- Guides the 1.2 mm polyethylene cord that pulls a robot's toe. Two turn the cord into the shank and two lead it past the ankle.
- Each turns the cord by 85 to 107°. Cord pull is up to 506 N, so the sheave bears up to 0.8 kN.
- It runs on a shoulder screw 4.98 mm in diameter. Side room is 6.2 mm at the shank and 6 mm at the ankle.
- The cord's centre must run 9 mm from the axis.
- At the ankle another pulley's rim passes 12 mm from the axis.
- Swings of up to 21 mm of cord, at less than 0.1 m/s; indoors, no lubrication.
- 8 a year.

One sheave can serve all four places if it fits the narrower gap, so it is 5.8 mm wide and keeps 0.2 mm of play at the ankle. It needs a bush. The motion is short and slow, but in a plain 5 mm bore the pressure would be 814 N / (5 x 5.8 mm) = 28 MPa, nearly three times the 10 MPa or so that acetal bears when it runs dry on steel: such a bore would soon wear oval. So the bore is 7 mm, and a wrapped composite bush 5 x 7 x 5 with PTFE lining is pressed in, 0.4 mm below each face. The bush carries 814 N / (5 x 5 mm) = 33 MPa, which such a lining bears dry; wear there should still be checked in service.

The groove is 2 mm wide with a round bottom at 8.4 mm radius, which puts the centre of the 1.2 mm cord at 9 mm. The rim stands at 10.5 mm, 0.9 mm above the cord, so a slack cord tends to stay in. That still leaves 1.5 mm to the neighbouring pulley.

Bore and groove are turned from rod in one chucking, so the cord runs true.

The model, in CadQuery:

```python
"""Cord sheave."""

import cadquery as cq

BELT_D = 3
GROOVE_D = 3.5
CORD_D, CORD_GROOVE_D, SHEAVE_R, SHEAVE_W, SHEAVE_BORE = 1.2, 2, 9, 5.8, 7  # a wrapped bush 5 x 7 x 5 is pressed into the bore
SHEAVE_RIM = 1.5


def belt_groove(radius, z, cord=BELT_D, groove=GROOVE_D):
    """A round-bottomed groove in which a cord's middle lies at `radius`."""
    return (
        cq.Workplane("XZ")
        .moveTo(radius - cord / 2 + 5, z)
        .slot2D(10, groove)
        .revolve(360, (0, 0, 0), (0, 1, 0))
    )


radius = SHEAVE_R
width = SHEAVE_W
bore = SHEAVE_BORE

result = (
    cq.Workplane("XY")
    .cylinder(width, radius + SHEAVE_RIM)
    .cut(belt_groove(radius, 0, CORD_D, CORD_GROOVE_D))
    .faces(">Z")
    .workplane()
    .hole(bore)
)
```
